The base of a mobile robot needs a top cover, 100 a year. Origin at the base's centre, z from the ground; the top face is z = 251.

- Chassis flanges carry it at z = 249.5, |y| = 137 to 170, with an M3 thread at x = 0, y = ±260.
- A column foot, 344 square, stands on it and is screwed through it: M6 at x = 0 and ±130, y = ±157. Cables rise through the foot's opening, 294 x 270.
- Panels hang on all four sides, inner faces 273 out, with M3 screws at z = 240.5: ±120 and ±200 along the sides, ±95 and ±198 along the ends.
- Corner blocks fill the corners beyond 215 in x and y, recessed up to the line x + y = 468.3.
- M10 eye bolts: x = ±133, y = ±211.
- Under each edge lie two amber lamps with diffusers 142 x 28, centred 136.5 from its middle and 255 out. Their light must show above. A clip under the middle of each end holds their lead, with an M3 screw through the cover at x = ±260, y = 0.

The column's load passes straight through the sheet into the chassis flanges, so 1.5 mm 5052 will do. It is laser-cut, bent four times and powder-coated.

All four edges turn down to z = 234, with their outer faces at 273. They stiffen the sheet and hold sixteen M3 clinch nuts for the panels. The corners are cut at 45 degrees and lie in the blocks' recesses with about 0.4 mm of play.

The opening for cables is 304 x 284, larger than the foot's, so no sheet edge touches them. The foot hides it all round.

Each lamp shines through eight slanted slots, 16 x 4 mm. Their row lies 258.6 out. The slots stay within the diffuser, and end 5.2 mm before the bend. This sheet needs about 4.5 mm there, twice its thickness plus the bend radius. Slots of 20 mm, 4 mm longer at the outer end, would end only 2.3 mm before the bend, and bending would pull their outer ends out of shape. One screw between the slots backs up the bond of each diffuser.

CAD program (FreeCAD, mm):

```python
"""Deck."""

import FreeCAD as App
import Part
from FreeCAD import Vector
import math

BASE = 275  # middle to the panels' faces
CORNER = 60  # side of a corner block
PANEL = BASE - CORNER
SKIN, PANEL_T = 1.5, 2  # deck and hood; screwed-on panels
LINER = BASE - PANEL_T  # faces that the panels are screwed to
SEAM = 0.3  # also the play between cut or bent pieces
DECK_Z = 251
DECK_UNDER = DECK_Z - SKIN
DECK_HEM_Z = 234  # lower edge of the deck's flanges
DECK_NOSE = 38
SIDE_SCREW_X, END_SCREW_Y = (-200, -120, 120, 200), (-198, -95, 95, 198)
TOP_SCREW_Z = 240.5
DECK_SCREW = 260
CLINCH_HOLE = {3: 4.2, 4: 5.4, 6: 8.7}  # for clinch nuts and standoffs, by thread
SLOT_L, SLOT_W, SLOT_PITCH = 20, 4, 17  # slanted light and vent slots
DECK_SLOT_FIRST, DECK_SLOTS, DECK_SLOT_ROW = 77, 8, 260
DECK_SLOT_L = 16  # shorter than SLOT_L at the outer end only, to keep clear of the bend
DECK_SLOT_SHIFT = (SLOT_L - DECK_SLOT_L) / 2 / math.sqrt(2)  # so each slot's middle moves this far in x and in y
LIGHT_SCREW = DECK_SLOT_FIRST + (DECK_SLOTS - 1.5) * SLOT_PITCH  # between the last two slots of each row
LIFT_X = 133
LIFT_Y = 211
PLATE = 3  # chassis plate
WALL_IN = 137
WALL_END = 158
WALL_OUT = WALL_IN + PLATE
POST = 130
FOOT_SCREW_Y = 157
X, Y, Z = Vector(1, 0, 0), Vector(0, 1, 0), Vector(0, 0, 1)
BOTH, QUADS = (-1, 1), ((-1, -1), (1, -1), (1, 1), (-1, 1))
CLEAR = {3: 3.4, 4: 4.5, 5: 5.5, 6: 6.6, 8: 9, 10: 11}


def grid(centre, size):
    return [(centre[0] + i * size[0] / 2, centre[1] + j * size[1] / 2) for i, j in QUADS]


def drill(places, d, depth):
    """Holes given as (point, outward direction)."""
    return [Part.makeCylinder(d / 2, depth, at, -out) for at, out in places]


def disc(d, z0, z1, at):
    return [Part.makeCylinder(d / 2, z1 - z0, Vector(x, y, z0)) for x, y in at]


def symmetric(points, z):
    """An outline from its half at +x."""
    outline = points + [(-x, y) for x, y in reversed(points)]
    corners = [Vector(x, y, z) for x, y in outline]
    return Part.Face(Part.makePolygon(corners + corners[:1]))


def rounded(w, h, r, z0, z1):
    block = Part.makeBox(w, h, z1 - z0, Vector(-w / 2, -h / 2, z0))
    upright = [e for e in block.Edges if e.BoundBox.XLength < 0.01 and e.BoundBox.YLength < 0.01]
    return block.makeFillet(r, upright)


def slots(rows, z0, z1):
    """Slots given as (x, y, length, degrees)."""
    cutters = []
    for x, y, length, angle in rows:
        r = SLOT_W / 2
        a = length / 2 - r
        outline = Part.Wire([
            Part.LineSegment(Vector(-a, -r, 0), Vector(a, -r, 0)).toShape(),
            Part.Arc(Vector(a, -r, 0), Vector(a + r, 0, 0), Vector(a, r, 0)).toShape(),
            Part.LineSegment(Vector(a, r, 0), Vector(-a, r, 0)).toShape(),
            Part.Arc(Vector(-a, r, 0), Vector(-a - r, 0, 0), Vector(-a, -r, 0)).toShape(),
        ])
        cutter = Part.Face(outline).extrude(Z * (z1 - z0))
        cutter.Placement = App.Placement(Vector(x, y, z0), App.Rotation(Z, angle))
        cutters.append(cutter)
    return cutters


def bent(x0, x1, z0, z1, thick, y):
    """Section of bent sheet, from x0 out to x1 and down from z1 to z0; the inside radius is one thickness."""
    inner, outer = thick, 2 * thick
    cx, cz = x1 - outer, z1 - outer
    c = math.sqrt(0.5)
    a, b = Vector(x0, y, z1), Vector(cx, y, z1)
    d, e = Vector(x1, y, cz), Vector(x1, y, z0)
    f, g = Vector(x1 - thick, y, z0), Vector(x1 - thick, y, cz)
    h, i = Vector(cx, y, z1 - thick), Vector(x0, y, z1 - thick)
    return Part.Face(Part.Wire([
        Part.LineSegment(a, b).toShape(),
        Part.Arc(b, Vector(cx + outer * c, y, cz + outer * c), d).toShape(),
        Part.LineSegment(d, e).toShape(),
        Part.LineSegment(e, f).toShape(),
        Part.LineSegment(f, g).toShape(),
        Part.Arc(g, Vector(cx + inner * c, y, cz + inner * c), h).toShape(),
        Part.LineSegment(h, i).toShape(),
        Part.LineSegment(i, a).toShape(),
    ]))


DECK_SCREW_HOLES = [(Vector(0, s * DECK_SCREW, DECK_Z), Z) for s in BOTH]
HEM_HOLES = [(Vector(s * LINER, y, TOP_SCREW_Z), X * s) for s in BOTH for y in END_SCREW_Y] + [(Vector(x, s * LINER, TOP_SCREW_Z), Y * s) for s in BOTH for x in SIDE_SCREW_X]
LIGHT_SCREW_HOLES = [(Vector(i * x, j * y, DECK_Z), Z) for i, j in QUADS for x, y in ((LIGHT_SCREW, DECK_SCREW), (DECK_SCREW, LIGHT_SCREW))] + [(Vector(s * DECK_SCREW, 0, DECK_Z), Z) for s in BOTH]
FOOT_SCREWS = [(x, s * FOOT_SCREW_Y) for s in BOTH for x in (-POST, 0, POST)]
LIFT_POINTS = grid((0, 0), (2 * LIFT_X, 2 * LIFT_Y))

flat, edge, nose = LINER - 2 * SKIN, PANEL - SEAM, PANEL + DECK_NOSE
quarter = [(flat, edge), (nose, edge), (edge, nose), (edge, flat)]
row = [DECK_SLOT_FIRST + DECK_SLOT_SHIFT + k * SLOT_PITCH for k in range(DECK_SLOTS)]
out = DECK_SLOT_ROW - DECK_SLOT_SHIFT

deck = symmetric([(x, -y) for x, y in reversed(quarter)] + quarter, DECK_UNDER).extrude(Z * SKIN)
flange = bent(flat - 1, LINER, DECK_HEM_Z, DECK_Z, SKIN, -edge).extrude(Y * (2 * edge))
deck = deck.multiFuse([flange.rotated(Vector(0, 0, 0), Z, angle) for angle in (0, 90, 180, 270)]).removeSplitter()

cutters = slots([(i * x, j * y, DECK_SLOT_L, -45 * i * j) for i, j in QUADS for u in row for x, y in ((u, out), (out, u))], DECK_UNDER, DECK_Z)
cutters.append(rounded(2 * WALL_END - 12, 2 * WALL_OUT + 4, 10, DECK_UNDER, DECK_Z))  # under the column
cutters += disc(CLEAR[10] + 1, DECK_UNDER, DECK_Z, LIFT_POINTS)
cutters += disc(7, DECK_UNDER, DECK_Z, FOOT_SCREWS)
cutters += drill(DECK_SCREW_HOLES + LIGHT_SCREW_HOLES, CLEAR[3], SKIN)
cutters += drill(HEM_HOLES, CLINCH_HOLE[3], SKIN)

result = deck.cut(cutters).removeSplitter()
Part.show(result)
```
